The handle of a fan tray is screwed through a thin steel front, 1.2 mm thick, near two opposite corners. This piece lies behind the sheet at each corner and keeps the screw from dishing it. Sizes are from the screw's centre.

- M5 screw, pulling outward with 375 N.
- The front's two folded rims: their bends begin 15.0 and 15.7 mm away, at right angles.
- Air holes of 4.3 mm lie towards the middle of the front and must stay open. The nearest is 12.7 mm and 11.1 mm away along the two rims' directions.
- Shutter blades swing to within 4.7 mm of the sheet's back.
- Two a tray, 8,000 a year; the same piece should serve both corners.

The pull should end in the folded rims, which are far stiffer than the flat front. So the piece fills the corner: a right triangle with 42 mm sides and tips blunted to 6 mm. Its square corner lies 14.5 mm from the screw each way, which brings its edges to within 0.5 and 1.2 mm of the bends without riding up on them.

The long side passes 1.2 mm clear of the nearest air hole. The two corners are opposite, so the piece fits either when given a half-turn; as both short sides are equal, it also fits with either face up.

At 2.5 mm, zinc-coated DX51D is nine times as stiff in bending as the 1.2 mm front, by the cube of the thickness. It still leaves 2.2 mm to the blades. A flat outline with one 5.5 mm hole needs no tool, so it is cut by laser.

CAD program (OpenSCAD, mm):

```openscad
// Backer. Lies inside the cover's corner, and carries the pull of a handle's foot out to both rims

$fn = 96;

m5_clear = 5.5;
backer_t = 2.5;
backer_l = 42;
backer_tip = 6;
backer_edge = 14.5;
backer_corners = [[0, 0], [backer_l, 0], [backer_l, backer_tip], [backer_tip, backer_l], [0, backer_l]];

linear_extrude(height = backer_t)
    difference() {
        translate([-backer_edge, -backer_edge])
            polygon(backer_corners);
        circle(d = m5_clear);
    }
```
